This joint connects a drone's leg strut to its skid. Both are carbon tubes, 16 mm outside and 14 mm inside, to be bonded.

Datum: the skid's axis, 8 mm above flat ground. The 190 mm skid passes through and must itself touch the ground. The strut leans 22° inboard from vertical; its end lies 10 mm up the strut's line from the datum and has a notch 3.2 mm wide and 4 mm deep, facing along the skid. A trim collar bored 20.3 mm slips over the joint's upper end.

The right-hand joint also houses a compass board, 16 × 9 × 3 mm, inside the strut's foot. Rain follows its lead down the strut and must not collect there. Use one design for both sides.

A hard landing puts 91 N upward on one skid lying flat. Grass, mud and 0 to 40 °C are normal. The yearly need is 20.

Two tubes meeting at right angles, with a board's seat inside and a sole cut at the strut's lean, would need cores or several cuts by other routes. Sintered PA12 makes it in one piece, tumbled smooth.

Both sockets are 16.3 mm, leaving 0.15 mm all round for adhesive. The skid's barrel is 62 mm long and 21 mm across. The neck is 20 mm across, to suit the collar, and holds 33 mm of strut. A key in the strut's notch sets its angle. The landing's side force is 91 × sin 22° = 34 N; at 43 mm this would stress the neck by only 3.3 MPa if it worked alone. A 5 mm fillet blends neck and barrel.

The underside is cut flat 7.3 mm below the axis, so the skid stands 0.7 mm proud and takes the wear. An 11 mm slot there removes the feather edges that the flat would leave.

A 2 mm shelf carries the compass. A 4 mm drain leaves the socket's low, inboard corner and must be kept free of glue.

CAD program (CadQuery, mm):

```python
"""Skid tee. X runs up the strut, Z along the skid."""

import math
import cadquery as cq

SIDES = (-1, 1)


def sin(degrees):
    return math.sin(math.radians(degrees))


def cos(degrees):
    return math.cos(math.radians(degrees))


LEAD_IN = 0.5
PLAY = 0.2
LEG_D = 16
TUBE_WALL = 1
BOND_PLAY = 0.3
NOTCH_DEPTH = 4
KEY_W = 3
STRUT_LEAN = 22
STRUT_START = 10
SKID_TEE_D, SKID_TEE_LENGTH, NECK_D, NECK_REACH = 21, 62, 20, 43
SOLE, SOLE_GAP = 7.3, 11  # the tee is open underneath, so that the skid lies on the ground along its length
COMPASS = (16, 9, 3)
COMPASS_AT = 21
DRAIN_D, DRAIN_AT, DRAIN_DIP = 4, 5, 35  # rain that runs down the strut leaves on its socket's low, inboard side; keep it free of glue
WALL = 2


def rod(d, start, end):
    """A round boss or bore between two points."""
    start = cq.Vector(start)
    run = cq.Vector(end) - start
    return cq.Solid.makeCylinder(d / 2, run.Length, start, run)


def socket(d, mouth, floor):
    """A bore with a lead-in at its mouth."""
    way = cq.Vector(floor) - cq.Vector(mouth)
    lead_in = cq.Solid.makeCone(d / 2 + LEAD_IN, d / 2, LEAD_IN, cq.Vector(mouth), way)
    return cq.Workplane(obj=rod(d, mouth, floor)).union(cq.Workplane(obj=lead_in))


tee = (
    cq.Workplane("XY")
    .cylinder(SKID_TEE_LENGTH, SKID_TEE_D / 2)
    .union(cq.Workplane(obj=rod(NECK_D, (0, 0, 0), (NECK_REACH, 0, 0))))
    .edges("%BSPLINE").fillet(5)
    .faces("<Z or >Z").edges().fillet(1)
    .faces(">X").edges().chamfer(LEAD_IN)
    .cut(socket(LEG_D + BOND_PLAY, (NECK_REACH, 0, 0), (STRUT_START, 0, 0)))
)

# The key that enters the tube's notch
key = (
    cq.Workplane("XY", origin=(STRUT_START, 0, LEG_D / 2 + 0.6))
    .slot2D(2 * NOTCH_DEPTH - PLAY, KEY_W)
    .extrude(-0.6 - TUBE_WALL)
)
# the compass's seat
seat = cq.Workplane("XY", origin=(STRUT_START, 0, -COMPASS[2] / 2 - WALL)).box(
    COMPASS_AT + COMPASS[0] / 2 - STRUT_START, COMPASS[1], WALL, centered=(False, True, False)
)
tee = tee.union(key).union(seat)

sump = cq.Vector(STRUT_START, -DRAIN_AT, 0)
drain = rod(DRAIN_D, sump, sump - cq.Vector(sin(DRAIN_DIP), cos(DRAIN_DIP), 0) * NECK_D)
tee = tee.cut(cq.Workplane(obj=drain))

for end in SIDES:
    tee = tee.cut(socket(LEG_D + BOND_PLAY, (0, 0, end * SKID_TEE_LENGTH / 2), (0, 0, 0)))

for width, height in ((2 * (SKID_TEE_D - SOLE), SKID_TEE_D), (2 * SKID_TEE_D, SOLE_GAP)):
    tee = tee.cut(
        cq.Workplane("XY")
        .box(width, height, SKID_TEE_LENGTH)
        .translate((-SKID_TEE_D, 0, 0))
        .rotate((0, 0, 0), (0, 0, 1), STRUT_LEAN)
    )

result = tee
```
